Inside a glass lifter's cabinet, one plate carries the switchgear in front of four vacuum tanks; 20 are needed a year. It is held by four M6 screws in the tanks' end caps, on a rectangle 264 mm wide and 277.3 mm high. The caps stand 2.7 mm proud of the tank walls. There is room for 48 mm to the left of the screws, 57 mm to the right and 48 mm above.

It carries a 170 × 100 mm circuit board (holes 160 × 90 mm), a charger 140 × 58, a motor driver 100 × 56, a backup battery 104 × 30, a contactor 54 × 60, a fuse 28 × 76 and a terminal bar 20 × 64 mm, each of these six on two M4 screws, and a clip for the mains lead on one M5. Together they weigh about 2 kg. All must be wired on the bench.

Once the plate is in, nobody can reach behind it, so every thread has to belong to the plate. I use self-clinching nuts: twelve M4 for the switchgear and one M5 for the mains clip. Their bodies stand 2 mm out at the back and fit into the 2.7 mm between caps and tank walls, provided that none lies over a cap.

The plate is 350 × 304 mm, laser-cut from 2.28 mm S235 and zinc plated, flat and without bends. It overhangs the side screws by 43 mm, within the room on both sides.

The board sits low on the right on four pressed standoffs. Fuse, contactor and terminal bar stand beside it on the left, which keeps the heavy cables together. Driver, charger and backup battery fill the upper half. The clinch and standoff holes are drilled, since pressed parts need true holes.

The plate has an earth point of its own. It carries the 230 V charger and its lead, and the painted caps give it no sure path to earth, so without one a damaged lead could make it live. A self-clinching M5 stud, flush at the back, sits in a 5 mm hole between the backup battery and the mains clip. A green-yellow wire of 2.5 mm² joins the stud to the cabinet's earth.

CAD program (CadQuery, mm):

```python
"""Electrics plate, seen from the front.

Places are listed in the cabinet's x and height. The plate is built about its own middle, 1 mm below the middle of its four screws, with its back at z = 0.
"""

import cadquery as cq

T2 = 2.28
T13 = 12.7
CLEAR = {3: 3.4, 4: 4.5, 5: 5.5, 6: 6.6, 8: 9, 10: 11, 12: 13.5, 20: 21}
CLINCH = {4: (5.4, 7.9), 5: (6.4, 8.7)}  # hole and body of a self-clinching nut
SIDES = (1, -1)
TANK_XS = (-196, -108, -20, 68)
TANK_Z = 886
TANK_H = 290
CAP_ZS = (TANK_Z + T13 / 2, TANK_Z + TANK_H - T13 / 2)
PLATE_XS, PLATE_ZS, MAINS_CLIP = (-239, 111), (878, 1182), (24, 1145)
EARTH_STUD, EARTH_STUD_HOLE = (-20, 1145), 5  # self-clinching M5 stud, flush at the back
BOARD = (170, 100)
BOARD_AT = (-5, 965)
BOARD_INSET = 5
BOARD_HOLES = [(a * (BOARD[0] / 2 - BOARD_INSET), b * (BOARD[1] / 2 - BOARD_INSET)) for a in SIDES for b in SIDES]
SWITCHGEAR = {"Fuse": ((-220, 950), (28, 76, 18), (0, 43)), "Contactor": ((-155, 975), (54, 60, 42), (0, -37)), "Negative bar": ((-107, 946), (20, 64, 16), (0, 38)),
              "Slew driver": ((-135, 1100), (100, 56, 36), (56, 0)), "Charger": ((28, 1096), (140, 58, 38), (76, 0)), "Backup battery": ((-122, 1156), (104, 30, 22), (58, 0))}


def shifted(spots, origin):
    return [(x - origin[0], y - origin[1]) for x, y in spots]


def pair(middle, dx, dy=0):
    return [(middle[0] + s * dx, middle[1] + s * dy) for s in SIDES]


PLATE_MID = (sum(PLATE_XS) / 2, sum(PLATE_ZS) / 2)
PLATE_SCREWS = [(x, z) for x in (TANK_XS[0], TANK_XS[-1]) for z in CAP_ZS]
GEAR_SCREWS = [p for at, size, step in SWITCHGEAR.values() for p in pair(at, *step)]
STANDOFFS = [(BOARD_AT[0] + x, BOARD_AT[1] + z) for x, z in BOARD_HOLES]

plate = (
    cq.Workplane("XY")
    .box(PLATE_XS[1] - PLATE_XS[0], PLATE_ZS[1] - PLATE_ZS[0], T2, centered=(True, True, False))
    .edges("|Z")
    .fillet(6)
)
for d, spots in ((CLEAR[6], PLATE_SCREWS), (CLINCH[4][0], GEAR_SCREWS), (CLINCH[5][0], [MAINS_CLIP]), (4.2, STANDOFFS), (EARTH_STUD_HOLE, [EARTH_STUD])):
    plate = plate.faces(">Z").workplane(origin=(0, 0, 0)).pushPoints(shifted(spots, PLATE_MID)).hole(d)

result = plate
```
